- A dark V-shaped front piece for a round robot; it fills an opening in the white shell, and a depth camera looks through it.
- Heights from the floor, radii and distances from the robot's axis.
- Shell: radius 249.5 to 252.5, top edge at 244, with a lip 3 thick, in to radius 244, that stops at the opening. The opening is 208 wide at the top; its sides slope toward a point at 198, which is rounded off with radius 65, and flare out with radius 45 near the top, at corners 176 apart at 242, from where they run level to the ends.
- Camera: 90 x 25 face with 10 mm corners, its front 246 ahead of the axis, centred at 224. Three lenses at −28, 0 and +28, with a view up to 87° wide and 58° high.
- Inside the top edge lies a disc of radius 243.4.
- No load but handling; it stays in the shell for good.
- 10 a year.

The camera's flat face sits so close behind a curved skin that the piece needs a pocket, and its outline is a V on a cylinder. Printed PA12 gives both without tooling. A separate piece also gets its dark blue paint without masking the shell.

The outline follows the opening with a gap of about 0.2 mm, and 0.8 mm at its tips. A 2 mm flange behind it, spanning ±17°, overlaps the inside of the shell and takes the glue.

The pocket clears the camera by 0.8 mm. Below the V it cuts right through the flange; within the V it leaves about 1.5 mm of skin at the camera's ends, enough for a piece without load. The three openings are 8 mm wide and flare outward at 90°, so that their rims stay out of the 87° view. The view's corners reach furthest out, by √(tan² 43.5° + tan² 29°) = 1.10 mm for each millimetre ahead, and the flare's mouth is 17 mm wide, 6.5 mm ahead of the camera. So they too stay clear only if the view starts no more than 8.5 / 1.10 − 6.5 = 1.2 mm behind the camera's face. Check that on its data sheet before printing; each millimetre deeper needs the openings and their mouths 2.2 mm wider. The top carries its own lip, in to radius 244, which continues the shell's edge round the disc.

The model, in CadQuery:

```python
"""Fascia."""

import math
import cadquery as cq

BASE_R, WALL = 252.5, 3
SHELL_Z = 62
SLOT_Z = 244
INNER_R = BASE_R - WALL
LIP_R = 244
V_HALF, V_KNEE, V_APEX, V_NOSE_R, V_FLARE_R, V_TIP, V_SEAM = 104, 88, 46, 65, 45, 2, 0.2
LENS_X, LENS_Z, LENS_HOLE = (-28, 0, 28), 224, 8
LENS_MOUTH, CAMERA_GAP = 17, 0.8  # the holes flare at 90 degrees for the camera's 87, and it lies in a pocket of the skin
COVER_T = 3
MID_Z = 197
MID_T = 4
MID_TOP = MID_Z + MID_T
CAMERA = (90, 25, 25)
CAMERA_CORNER = 10
CAMERA_BACK = -221
Z = cq.Vector(0, 0, 1)


def around(azimuth, r):
    return r * math.sin(math.radians(azimuth)), -r * math.cos(math.radians(azimuth))


def radial(azimuth):
    """The upright plane through the base's axis: x is the radius, y the height."""
    out = cq.Vector(*around(azimuth, 1), 0)
    return cq.Plane(origin=(0, 0, 0), xDir=out, normal=out.cross(Z))


def shell_section(azimuth):
    lip = SLOT_Z - COVER_T
    return (
        cq.Workplane(radial(azimuth))
        .moveTo(INNER_R, SHELL_Z)
        .lineTo(BASE_R, SHELL_Z)
        .lineTo(BASE_R, SLOT_Z - 2)
        .tangentArcPoint((BASE_R - 2, SLOT_Z), relative=False)
        .lineTo(LIP_R, SLOT_Z)
        .lineTo(LIP_R, lip)
        .lineTo(INNER_R - 1, lip)
        .tangentArcPoint((INNER_R, lip - 1), relative=False)
        .close()
    )


def vee(gap):
    """The fascia's outline, seen from the front, as a solid out to the skin."""
    tip, apex = SLOT_Z - V_TIP + gap, SLOT_Z - V_APEX + gap
    half = [(V_KNEE, tip), (V_HALF - 4 * gap, tip), (V_HALF - 4 * gap, SLOT_Z + 1)]
    knees = cq.selectors.BoxSelector((-V_KNEE - 1, -BASE_R - 1, tip - 1), (V_KNEE + 1, 0, tip + 1))
    return (
        cq.Workplane("XZ")
        .polyline([(0, apex), *half, *[(-x, z) for x, z in half[::-1]]])
        .close()
        .extrude(BASE_R + 1)
        .edges("<Z")
        .fillet(V_NOSE_R)
        .edges("|Y")
        .edges(knees)
        .fillet(V_FLARE_R)
    )


def camera_pocket(ahead=CAMERA_GAP):
    return (
        cq.Workplane("XZ", origin=(0, CAMERA_BACK, LENS_Z))
        .rect(CAMERA[0] + 2 * CAMERA_GAP, CAMERA[1] + 2 * CAMERA_GAP)
        .extrude(CAMERA[2] + ahead)
        .edges("|Y")
        .fillet(CAMERA_CORNER + CAMERA_GAP)
    )


# below the V, the camera's pocket runs right through the flange
corners = camera_pocket(2 * WALL).cut(vee(V_SEAM))

# glued behind the shell
flange = (
    cq.Workplane(radial(-17))
    .moveTo(INNER_R - 2, MID_TOP + 2)
    .rect(2, SLOT_Z - COVER_T - 1.5 - (MID_TOP + 2), centered=False)
    .revolve(34, (0, 0, 0), (0, 1, 0))
)

fascia = (
    shell_section(-30)
    .revolve(60, (0, 0, 0), (0, 1, 0))
    .intersect(vee(V_SEAM))
    .union(flange)
    .cut(camera_pocket())
    .cut(corners)
    .copyWorkplane(cq.Workplane("XZ", origin=(0, -BASE_R, LENS_Z)))
    .pushPoints([(x, 0) for x in LENS_X])
    .cskHole(LENS_HOLE, LENS_MOUTH, 90, depth=10)
)

result = fascia
```
